The drive that swings a robot hand's thumb hangs with its output downward, and this part hangs it from the palm's frame. Measured from the output axis and the drive's top face, the drive is 20 mm wide, reaches 9.5 mm forward and 24.5 mm back, and has M1.6 threads 7.5 mm in front and 22.5 mm behind, 8 mm to each side; the frame offers an upright face 29.7 mm behind the axis, with two M2.5 clearance holes 6.8 mm apart, 4.5 mm above the drive's top. The drive has sockets for cable plugs of 4.2 × 1.2 mm on its axis and about 12 mm behind it, 5 mm to one side, two more cables rise 8 mm to either side of the centre line, 27 mm behind the axis, and the thumb brings 0.92 N m about the axis and some 40 N sideways; 100 are needed a year.

Two faces at right angles have to be joined, so the part is an L: a 3 mm plate on the drive, and a lug against the frame.

The lug is 13 mm wide, which lets the two cables rise beside it. It is 4.8 mm thick and threaded right through for the M2.5 screws. With the screws 6.8 mm apart, the drive's torque pulls on one with 0.92 / 0.0068 = 135 N, and the 40 N sideways, 30 mm in front of the frame's face, add up to 40 × 30 / 6.8 = 176 N. The lug stands 7.5 mm high, and so has metal above and below the threads.

The plate stays 0.3 mm inside the drive's front and sides. Four clearance holes take its screws, and two windows, 8 × 8 and 9 × 8 mm, pass the plugs.

I mill it from 7075, which suits short threads and a thin plate. Top and outline come first, then the drive's seat, then from the end the threads and the two inner corners beside the lug, which are sharp and so can't be finished from the top.

The model, in CadQuery:

```python
"""Thumb shelf."""

import cadquery as cq

THUMB_ROOT = (-16.7, 5, 88.5)              # a point on the drive's output axis, in the hand's coordinates; BEAM_FRONT is the frame's face there, along Y
CLEAR = {1.6: 1.8, 2: 2.4, 2.5: 2.9, 3: 3.4, 4: 4.5, 6: 6.6}
NEAR = 9.5
FAR = -24.5
HALF_T = 10
FACE = 12.25
MOUNT_NEAR, MOUNT_FAR, MOUNT_Y = 7.5, -22.5, 8
MOUNTS = [(x, y) for x in (MOUNT_NEAR, MOUNT_FAR) for y in (MOUNT_Y, -MOUNT_Y)]
SHELF_T = 3
BEAM_FRONT = -24.7


def span(x0, x1, y0, y1, height, radius=0):
    """A block from the drive's top face, with its upright edges rounded."""
    block = (
        cq.Workplane("XY", origin=((x0 + x1) / 2, (y0 + y1) / 2, -FACE))
        .rect(abs(x1 - x0), abs(y1 - y0))
        .extrude(height)
    )
    return block.edges("|Z").fillet(radius) if radius else block


SHELF_HALF = HALF_T - 0.3
SHELF_END, SHELF_LUG, SHELF_LUG_HALF, SHELF_LUG_TOP = BEAM_FRONT - THUMB_ROOT[1], FAR - 0.4, 6.5, -FACE - 7.5
AXIS_WINDOW, SIDE_WINDOW = (-4, 4, -4, 4), (-19.5, -10.5, -2, 6)  # over the drive's two cable sockets
SHELF_SCREWS = [(y, -FACE - 4.5) for y in (3.4, -3.4)]


def shelf_holes():
    """Holes for the drive's four screws, and the cable window on its axis."""
    screws = (
        cq.Workplane("XY", origin=(0, 0, -FACE))
        .pushPoints(MOUNTS)
        .circle(CLEAR[1.6] / 2)
        .extrude(-SHELF_T)
    )
    return screws.union(span(*AXIS_WINDOW, -SHELF_T, 2.1))


def make_thumb_shelf():
    """Hangs the thumb's swing drive from the palm's frame; two cables pass beside its lug.

    The origin lies on the output axis, 12.25 below the drive's top face. X points forward and Z down, so the part is drawn upside down.
    """
    shelf = span(SHELF_LUG, NEAR - 0.3, -SHELF_HALF, SHELF_HALF, -SHELF_T, 0.6)
    lug = span(SHELF_END, SHELF_LUG, -SHELF_LUG_HALF, SHELF_LUG_HALF, SHELF_LUG_TOP + FACE)
    lug_holes = (
        cq.Workplane("YZ", origin=(SHELF_END, 0, 0))
        .pushPoints(SHELF_SCREWS)
        .circle(2.5 / 2)
        .extrude(SHELF_LUG - SHELF_END)
    )
    return (
        shelf.union(lug)
        .cut(shelf_holes())
        .cut(span(*SIDE_WINDOW, -SHELF_T, 2.1))
        .cut(lug_holes)
    )


result = make_thumb_shelf()
```
